Over a mower's generator goes a cover that also holds the throttle servo and serves as a shelf for the 0.5 kg radio transmitter; 300 a year. Take distances rearward from the crankshaft and heights from the deck: the generator is 124 mm across and 143 high, its axis runs between 244 and 269 and slides in to 225 only to fit the belt, and it needs cooling air; the engine's tank ends at 161, its filler cap at 165, and the starter's top, which shares the transmitter's weight, is 227 high. M6 deck threads lie 151 either side of the middle at 200 and 315, a separate rear sheet, which ends 50 mm above the deck, takes two M5 screws from above, 100 either side at 322, the servo's M5 screws sit on the right at 265, 145 and 199 high, and a cable passes a 20 mm grommet there at 244, 95 high. Branches and rain strike it.

A hat section covers the generator with one sheet: two feet, two walls and a top. It is laser-cut from 2 mm DC01, folded four times and powder coated. Front and back stay open. A separate sheet can close the rear down to 50 mm above the deck, and air passes through below it.

The top is 227 mm high, level with the starter, so the transmitter lies flat across both. The generator ends far below, which leaves 82 mm of air above it. The walls are 272 mm apart outside, and the feet reach 163 either side, to put their 6.6 mm holes over the deck's threads. Lengthwise it runs from 177 to 331, clear of the tank by 16 mm and of its filler cap by 12. That covers the running generator, which lies between 182 and 331; slid in to 225 for the belt, it stands out 14 mm in front.

Two millimetres of sheet can't hold a thread, so the servo's and the rear sheet's holes are 6.4 mm for pressed-in M5 nuts. The right wall also has the 20 mm grommet hole.

The model, in build123d:

```python
"""Hood."""

from build123d import *

SHEET = 2
CLEAR = {3: 3.4, 5: 5.5, 6: 6.6, 8: 9, 10: 11}  # clearance holes
CLINCH_HOLE = {3: 4.2, 5: 6.4, 6: 8.7}
SIDES = (1, -1)  # left, right
GROMMET_HOLE = 20
GENERATOR_Y = 244
HOOD_HALF = 136
HOOD_H = 227
HOOD_FOOT = 27
HOOD_ENDS = (177, 335)
HOOD_BOLTS = [(s * 151, y) for y in (200, 315) for s in SIDES]
HOOD_SCREWS = [(s * 100, 322) for s in SIDES]
SERVO_AT = (265, 172)
SERVO_FEET = 27
HOOD_GROMMET = (GENERATOR_Y, 95)
ON = (Align.CENTER, Align.CENTER, Align.MIN)


def outline(corners, plane=Plane.XY):
    """A polygon through (u, v) or (u, v, corner radius)."""
    points = [c[:2] for c in corners]
    area = sum(a[0] * b[1] - a[1] * b[0] for a, b in zip(points, points[1:] + points[:1]))
    with BuildSketch(plane) as sketch:
        Polygon(*(points if area > 0 else points[::-1]), align=None)
        for u, v, radius in (c for c in corners if len(c) == 3):
            fillet(sketch.vertices().sort_by_distance((u, v, 0))[0], radius)
    return sketch.sketch


def folded(line, thickness, plane):
    """The section of a bent sheet whose metal lies on the left of the line."""
    ways = [(Vector(*b) - Vector(*a)).normalized() for a, b in zip(line, line[1:])]
    near, far = [], []
    for point, before, after in zip(line, ways[:1] + ways, ways + ways[-1:]):
        across = Vector(-before.Y - after.Y, before.X + after.X) * (thickness / (1 + before.dot(after)))
        turn = before.cross(after).Z
        radii = [(), ()] if abs(turn) < 1e-6 else [(2 * thickness,), (thickness,)][::1 if turn > 0 else -1]
        near.append((*point, *radii[0]))
        far.append((point[0] + across.X, point[1] + across.Y, *radii[1]))
    return outline(near + far[::-1], plane)


half, top = HOOD_HALF - SHEET, HOOD_H - SHEET
line = [(-HOOD_HALF - HOOD_FOOT, 0), (-half, 0), (-half, top), (half, top), (half, 0), (HOOD_HALF + HOOD_FOOT, 0)]
with BuildPart() as hood:
    extrude(folded(line, SHEET, Plane.XZ.offset(-HOOD_ENDS[0])), HOOD_ENDS[0] - HOOD_ENDS[1] + 2 * SHEET)
    with Locations(*HOOD_BOLTS):
        Hole(CLEAR[6] / 2)
    with Locations(*HOOD_SCREWS):
        Hole(CLINCH_HOLE[5] / 2)
    with Locations(Plane.YZ.offset(-HOOD_HALF)), Locations(*[(SERVO_AT[0], SERVO_AT[1] + s * SERVO_FEET) for s in SIDES]):
        Cylinder(CLINCH_HOLE[5] / 2, SHEET, align=ON, mode=Mode.SUBTRACT)
    with Locations(Plane.YZ.offset(-HOOD_HALF)), Locations(HOOD_GROMMET):
        Cylinder(GROMMET_HOLE / 2, SHEET, align=ON, mode=Mode.SUBTRACT)

result = hood.part
```
